Service staff change a robot's battery through an opening in the painted deck of its base. The opening needs a lid that looks like part of the deck.

Datum: the floor under the leg's axis; y runs backward.

- Opening: x ±150, y 90 to 240, corner radii 12 in front and 25 behind. The leg's recess cuts into its front edge over x ±76, back to y 102, with corner radii 12. The recess has a lining 2.5 mm thick, which stands under the lid's edge and ends 4.15 mm below the deck's surface.
- The top continues the deck's curved surface, supplied as a master: 261 mm high in the middle, about 247 at the rear corners.
- Four posts with M4 threads end 237 mm high, at x ±141, y 110 and 212.
- A battery strap below reaches 252 mm.
- It carries no load; a leaning hand may press it onto the strap.
- Screw heads must not stand above the deck.
- Indoors, 50 a year.

The lid is a piece of a double-curved deck with four bosses of different lengths under it. At 50 a year I sinter it in PA12: no tool, and the screw bosses grow with the shell. It is then sanded and painted like the deck.

The wall is 4 mm, which leaves about 4 to 5 mm above the strap. A gap of 0.6 mm runs round the opening; along the leg's recess the lid ends flush with the edge.

The bosses are 13 mm across and reach down to the posts at 237 mm, so the posts set the height and the deck's rim carries nothing. Over the recess's lining only 0.15 mm is left, less than a sintered part's scatter: where the lid touches it, its underside is filed there until all four bosses stand on their posts. Each has an 8 mm well with a 3 mm floor. The M4 heads sit at its bottom, well below the surface, and an ordinary driver reaches them from above.

The part in CadQuery (millimetres):

```python
"""Hatch."""

import math
import cadquery as cq

ANKLE_Z = 185
BASE_Y = -59  # middle of the base and wheel axle
BASE_ROWS = [(60, 254, 254, 339, 339, 4), (110, 253, 253, 338, 338, 4), (155, 252, 252, 337, 337, 4), (198, 250, 250, 334, 335, 4), (225, 242, 242, 325, 327, 4),
             (243, 229, 229, 310, 313, 4), (256, 211, 211, 290, 292, 3.8), (262, 180, 180, 250, 252, 3.5), (264, 110, 110, 160, 160, 3), (265, 20, 20, 30, 30, 2)]
BASE_WALL = 4
DECK = [(-405, 218), (-260, 219), (-140, 224), (-50, 239), (60, 256), (160, 263), (295, 264)]  # y, height of the deck
DECK_FROM = 110  # the slope of the deck fades out down to here


def polar(radius, degrees):
    return radius * math.cos(math.radians(degrees)), radius * math.sin(math.radians(degrees))


def slab(half, front, back, front_radius, back_radius, z, thick):
    """A plate with rounded corners, raised from z."""
    return (
        cq.Workplane("XY", origin=(0, front, z))
        .box(2 * half, back - front, thick, centered=(True, False, False))
        .edges("|Z and <Y").fillet(front_radius)
        .edges("|Z and >Y").fillet(back_radius)
    )


def blend(knots, rows, s):
    """The row at s, on curves through the given rows that never overshoot them."""
    rates = [[(v - u) / (q - p) for u, v in zip(a, b)] for a, b, p, q in zip(rows, rows[1:], knots, knots[1:])]
    slopes = [rates[0], *([2 * p * q / (p + q) if p * q > 0 else 0 for p, q in zip(a, b)] for a, b in zip(rates, rates[1:])), rates[-1]]
    k = min(max(sum(s > p for p in knots) - 1, 0), len(rows) - 2)
    h = knots[k + 1] - knots[k]
    t = (s - knots[k]) / h
    return [(1 + 2 * t) * (1 - t) ** 2 * a + t * (1 - t) ** 2 * h * p + t * t * (3 - 2 * t) * b + t * t * (t - 1) * h * q
            for a, b, p, q in zip(rows[k], rows[k + 1], slopes[k], slopes[k + 1])]


def ring(z, left, right, front, back, n, count=32):
    """Points round one row; the first lies at the back, clear of the planes that part the shells."""
    points = []
    for k in range(count):
        c, s = polar(1, 360 * (k + 5.5) / count)
        r = (abs(c) ** n + abs(s) ** n) ** (-1 / n)
        points.append(cq.Vector(r * c * (right if c > 0 else left), r * s * (back if s > 0 else front), z))
    return points


def deck(p):
    """Slopes the base's top down toward the nose."""
    y, top = p.y + BASE_Y, BASE_ROWS[-1][0]
    height = blend([r[0] for r in DECK], DECK, y)[1]
    share = max(p.z - DECK_FROM, 0) / (top - DECK_FROM)
    return cq.Vector(p.x, y, p.z + (height - top) * share**1.3)


def sculpt(rows, wall, count, warp):
    """A smooth solid lofted through rows; with wall, the room inside it."""
    knots = [0]
    for a, b in zip(rows, rows[1:]):
        knots.append(knots[-1] + math.hypot(b[0] - a[0], sum(abs(v - u) for u, v in zip(a[1:5], b[1:5])) / 4))
    net = [[warp(p) for p in ring(*blend(knots, rows, knots[-1] * k / (count - 1)))] for k in range(count)]
    sections = []
    for i, row in enumerate(net):
        below, above = net[max(i - 1, 0)], net[min(i + 1, count - 1)]
        row = [p - (row[(j + 1) % len(row)] - row[j - 1]).cross(above[j] - below[j]).normalized() * wall for j, p in enumerate(row)]
        if i in (0, count - 1):
            level = sum(q.z for q in row) / len(row)
            row = [cq.Vector(p.x, p.y, level) for p in row]
        edge = cq.Edge.makeSpline(row, periodic=True, parameters=list(range(len(row) + 1)))
        sections.append(cq.Wire.assembleEdges([edge]))
    return cq.Solid.makeLoft(sections)


def base_body(wall=0.0):
    return cq.Workplane(obj=sculpt(BASE_ROWS, wall, 30, deck))


FOOT_DROP = 88
CHASSIS_Z = ANKLE_Z - FOOT_DROP  # its top
WELL = (76, -205, 102)  # half width, front and back of the recess
WELL_FLOOR = 3
HATCH, HATCH_POSTS, HATCH_POST = (150, 90, 240), [(x, y) for x in (-141, 141) for y in (110, 212)], 70  # over the battery: half width, front, back; its posts; the length of a standoff, two to a post
SEAM = 0.3  # half the gap round the lid
HATCH_Z = CHASSIS_Z + 2 * HATCH_POST


def post_rods(d, z):
    return cq.Workplane("XY", origin=(0, 0, z)).pushPoints(HATCH_POSTS).circle(d / 2).extrude(300 - z)


def make_hatch():
    """Flush in the deck behind the leg, on four posts. The battery lifts out through its opening"""
    half, front, back = HATCH
    gap = 2 * SEAM
    lid = (
        base_body()
        .intersect(slab(half - gap, front + gap, back - gap, 12 - gap, 25 - gap, 200, 100))
        .cut(base_body(BASE_WALL))
        .cut(slab(*WELL, 12, 12, 0, 400))
    )
    posts = post_rods(13, HATCH_Z).intersect(base_body(BASE_WALL / 2))
    return (
        lid.union(posts)
        .cut(post_rods(4.5, HATCH_Z))
        .cut(post_rods(8, HATCH_Z + WELL_FLOOR))
    )


result = make_hatch()
```
